People will turn the condenser water on and off with this knob, on the rear of a benchtop vacuum pump, and should see from its position whether the valve is open. Upright means open; a quarter turn either way means shut.

Take the panel's outer face and the stem's axis as datum, with x to the right and y up as you look at the panel. The brass stem is 7.9 mm across and stands out 10 mm. Its outer 8 mm has a flat, 3 mm from the axis, which faces −x when the valve is open. Two screw heads, 5.6 mm across and 2.4 mm high, sit at x = 5, y = ±12. Use them as the end stops.

Air vents begin 40 mm to the right of the axis and must stay uncovered. The valve takes up to 0.5 N m. Hands are wet, and there is some solvent vapour in the room. We build 4,000 pumps a year.

A bar across a round disc shows the valve's position and gives the fingers a lever. The disc is 50 mm across, well short of the vents. The bar is 47.5 mm long, so 0.5 N m needs about 10.5 N at each end. It arches to 12 mm high, with ribs 0.5 mm proud for wet fingers.

A lug under the disc, 12 mm from the axis, meets the screw heads. Each head's edge lies 5 − 2.8 = 2.2 mm from the vertical centreline, so a lug 4.4 mm wide stops on that line at both ends. It overlaps the heads by 2 mm in height and clears the panel by 0.4 mm. At 0.5 N m it takes 42 N.

I mould it in ABS, which is stiff and looks good, though splashed solvent can craze it. It is cored from behind to 2 mm walls, except at the hub, which is over 4 mm thick beyond the stem's end, and at one web, 5.2 mm thick. Both can leave sinks on the visible side. The web backs the lug and holds an M3 set screw that bears on the stem's flat. That hole is drilled and tapped afterwards, which saves a slide in the mould.

The model, in FreeCAD:

```python
"""Knob, drawn shut, with its bar along x. z = 0 is the disc's underside, 3 mm out from the panel's outer face."""

from math import cos, radians, sin, sqrt, tan

import FreeCAD as App
import Part
from FreeCAD import Vector

VALVE_SCREWS, VALVE_HEAD = [(5, 12), (5, -12)], 5.6  # their heads stop the knob at the two shut positions
STEM_D = 8
STEM_FLAT = 3
KNOB_R, KNOB_H, KNOB_GAP, KNOB_WALL, KNOB_BORE, KNOB_SCREW = 25, 8, 3, 2, 7, 3.5
GRIP_H, GRIP_W, GRIP_RIBS, GRIP_PITCH = 12, 10, 9, 3


def rounded_rectangle(w, d, r, z):
    """A centred w x d outline with round corners, at height z."""
    arcs = []
    for i, (sx, sy) in enumerate([(1, 1), (-1, 1), (-1, -1), (1, -1)]):
        centre = Vector(sx * (w / 2 - r), sy * (d / 2 - r), z)
        angles = [radians(90 * i + a) for a in (0, 45, 90)]
        arcs.append([centre + Vector(r * cos(a), r * sin(a), 0) for a in angles])
    edges = []
    for arc, following in zip(arcs, arcs[1:] + arcs[:1]):
        edges += [Part.Arc(*arc).toShape(), Part.makeLine(arc[2], following[0])]
    return Part.Wire(edges)


def tub(w, d, r, z0, z1, draft):
    """A block with round corners, w x d at z = 0, whose sides lean in by draft as they rise."""
    lean = 2 * tan(radians(draft))
    return Part.makeLoft([rounded_rectangle(w - z * lean, d - z * lean, r, z) for z in (z0, z1)], True, True)


def grip(inset):
    """The knob's arched bar."""
    crown = (KNOB_R ** 2 + (GRIP_H - 3) ** 2) / (2 * (GRIP_H - 3))
    bar = tub(2 * KNOB_R - 2.5 - 2 * inset, GRIP_W - 2 * inset, 3 - inset, -KNOB_WALL, GRIP_H + 1, 5)
    bar.translate(Vector(0, 0, KNOB_H))
    arch = Part.makeCylinder(crown - inset, KNOB_R, Vector(0, -KNOB_R / 2, KNOB_H + GRIP_H - crown), Vector(0, 1, 0))
    return bar.common(arch)


def stem_outline(z, gap):
    """The stem's D-shaped outline, widened by gap, at height z."""
    r, y = STEM_D / 2 + gap, STEM_FLAT + 0.05 + gap
    x = sqrt(r ** 2 - y ** 2)
    arc = Part.Arc(Vector(-x, y, z), Vector(0, -r, z), Vector(x, y, z)).toShape()
    return Part.Wire([arc, Part.makeLine(Vector(x, y, z), Vector(-x, y, z))])


drilled = True

hollow = grip(KNOB_WALL).fuse(Part.makeCone(KNOB_R - KNOB_WALL, KNOB_R - KNOB_WALL - 0.2, KNOB_H - KNOB_WALL))
hollow = hollow.removeSplitter()
hub = Part.makeCone(6.5, 6.8, KNOB_H + GRIP_H)
web = tub(5.2, KNOB_R, 1, 0, KNOB_H - KNOB_WALL, -1)  # web for the set screw
web.translate(Vector(0, KNOB_R / 2, 0))
hollow = hollow.cut(hub).cut(web)
core = Part.makeCone(2.8, 2, KNOB_H + GRIP_H - KNOB_WALL)
socket = Part.makeLoft([stem_outline(0, KNOB_BORE * tan(radians(0.6))), stem_outline(KNOB_BORE, 0)], True, True)
hollow = hollow.fuse(core).fuse(socket).removeSplitter()

ribs = []  # they run up the bar's flanks and over its crest
rib_envelope = grip(-0.5)
for i in range(GRIP_RIBS):
    rib = tub(1.8, 2 * GRIP_W, 0.4, 0, GRIP_H + 1, 1)
    rib.translate(Vector((i - (GRIP_RIBS - 1) / 2) * GRIP_PITCH, 0, KNOB_H))
    ribs.append(rib.common(rib_envelope))

knob = Part.makeCone(KNOB_R, KNOB_R - 0.2, KNOB_H)
knob = knob.makeFillet(0.6, [e for e in knob.Edges if e.CenterOfMass.z > KNOB_H - 0.01])
knob = knob.fuse([grip(0)] + ribs).removeSplitter()
knob = knob.cut(hollow)
lug_w = 2 * VALVE_SCREWS[0][0] - VALVE_HEAD
lug_h = KNOB_GAP - 0.4
lug = Part.makeBox(lug_w, 10, lug_h, Vector(-lug_w / 2, VALVE_SCREWS[0][1] - 5, -lug_h))  # stop lug
knob = knob.fuse(lug).removeSplitter()
if drilled:
    knob = knob.cut(Part.makeCylinder(3 / 2, KNOB_R, Vector(0, 0, KNOB_SCREW), Vector(0, 1, 0)))

result = knob
Part.show(result)
```
